An inductive sensor has to see when a sliding rod reaches either end of its 40 mm stroke. This flag travels with the rod and is what the sensor sees. Distances are from the rod's axis.

1. It sits on the end of a 6 mm cross pin, at 8.5 mm, which has an M3 thread.
2. The rod's side lies at 7.5 mm. The flag also keeps the pin from wandering, by no more than about 0.1 mm.
3. The sensor has two noses, one for each end of the stroke. Each is 6.5 mm across, lies at 13.2 mm and needs a gap of 0.5 to 1 mm.
4. On the unit's other side the pin passes through a second rod. A cover lies 13 mm from that rod's axis, and the same flag must pass it.
5. It runs in a slot 10 mm wide.
6. The screw is M3 x 8 with a head 5.5 mm across and 3 mm high.

Needed: 2,000 a year.

The sensor needs steel in front of it, and the part is small and round, so it is turned from free-cutting 11SMnPb30 bar and zinc plated.

It is 8 mm across, a little more than each of the sensor's noses, and has 1 mm of air on each side in the slot. Its face lies 12.5 mm from the rod's axis. That leaves 0.7 mm to the sensor and 0.5 mm to the cover.

The screw's head must not stand out into those gaps. A counterbore 6 mm wide and 3 mm deep takes it flush, and leaves a 1 mm web that clamps on the pin's end.

At the back a 6.1 mm recess, 0.9 mm deep, fits over the pin and centres the flag within 0.1 mm. A 6 mm recess might not go on: the pin is ground to 5.99 mm, which leaves 0.01 mm, and zinc 0.005 to 0.01 mm thick takes 0.01 to 0.02 mm off the recess's width. At 6.1 mm, give or take 0.05 mm, at least 0.03 mm of play is left once plated. The rim round it ends at 7.6 mm, 0.1 mm from the rod, so that a flag at each end keeps the pin where it belongs.

The model, in CadQuery:

```python
"""Target. The steel flag that the sensing heads see, screwed to the end of the cross pin (BRIDGE in the names below); its origin is on the rod's axis."""

import cadquery as cq

M3_D, M3_CLEAR = 3, 3.4
WAIST_D = 15
TARGET_RECESS_D = 6.1  # before plating, give or take 0.05; goes over the 5.99 mm pin
BRIDGE_FLOAT = 0.1
TARGET_D, TARGET_REACH = 8, 12.5  # reach from the rod's axis
TARGET_CBORE_D, TARGET_WEB = 6, 1
TARGET_BACK = WAIST_D / 2 + BRIDGE_FLOAT
TARGET_SEAT = TARGET_REACH - M3_D
BRIDGE_END = TARGET_SEAT - TARGET_WEB

result = (
    cq.Workplane("XY", origin=(0, 0, TARGET_BACK))
    .circle(TARGET_D / 2)
    .extrude(TARGET_REACH - TARGET_BACK)
    .faces(">Z")
    .workplane()
    .cboreHole(M3_CLEAR, TARGET_CBORE_D, TARGET_REACH - TARGET_SEAT)
    .cut(cq.Workplane("XY").circle(TARGET_RECESS_D / 2).extrude(BRIDGE_END))
)
```
